A pipette's 4 mm piston slides through an O-ring that a spring holds on its seat. One design of bush should serve at both ends of the spring, so that the stack can't be put together wrongly after cleaning.

At the lower end it presses on the O-ring, 3.8 x 1.5 mm. The ring lies in a gland 6.65 mm across; 1.15 mm above the ring's top the bore opens to 9.2 mm. The push must reach the ring and not that step.

At the upper end it bears on a shoulder, 8.0 mm inside and 9.2 mm outside. The piston's head, 7.2 mm across, must land on the bush 1.5 mm above the shoulder, with up to 12 N. The motor's slider, which pushes the head down, reaches a fixed stop of its own at the same point.

The spring measures 6.8 mm inside and 8.2 mm outside and pushes with 7.8 N, and with 1.25 N more for each further millimetre. Everything is autoclaved at 121 °C, washed, and thinly greased with silicone. Quantity: 20,000 a year.

Two jobs and one shape call for symmetry, so the bush is a flange with an equal nose on each side, and it works either way up. I mould it in PVDF, which stands the autoclave and slides well on steel.

The flange is 9 mm across and 1.5 mm thick. It carries the spring on one side and, at the upper end, rests on the shoulder with the other. Each nose is 6.2 mm across and 1.5 mm high. Below, it enters the gland and presses the ring while the flange is still 0.35 mm above the step. Above, it stands 1.5 mm past the shoulder as the piston's stop. Only the spring holds it up there, so it gives way above 7.8 N: 12 N alone would sink it by (12 - 7.8) / 1.25 = 3.4 mm. The firm stop is the slider's own, and the bush yields by no more than the two stops differ in height. The spare nose centres the spring.

The bore is 4.2 mm, 0.1 mm clear of the piston all round, and opens slightly at both ends to lead it in. The gate sits on a flat, 4.1 mm from the axis, so that its mark can't rub in the 9.2 mm bore.

The model, in OpenSCAD:

```openscad
// Bush.

$fn = 96;

BUSH_STEP = 1.5;  // nose, flange and nose
BUSH_FLAT = 4.1;  // the flat for the gate
PISTON_D = 4;

eps = 0.01;

r = PISTON_D / 2 + 0.1;
a = BUSH_STEP / 2;
b = 1.5 * BUSH_STEP;
flange_r = 4.5;
half = [[r + 0.15, b], [3.1, b], [3.15, a], [flange_r, a]];

module bush() {
    difference() {
        rotate_extrude()
            polygon(concat(
                [[r, 0]],
                half,
                [for (i = [len(half) - 1 : -1 : 0]) [half[i][0], -half[i][1]]]
            ));
        translate([BUSH_FLAT, -flange_r, -a - eps])
            cube([flange_r, 2 * flange_r, 2 * (a + eps)]);
    }
}

bush();
```
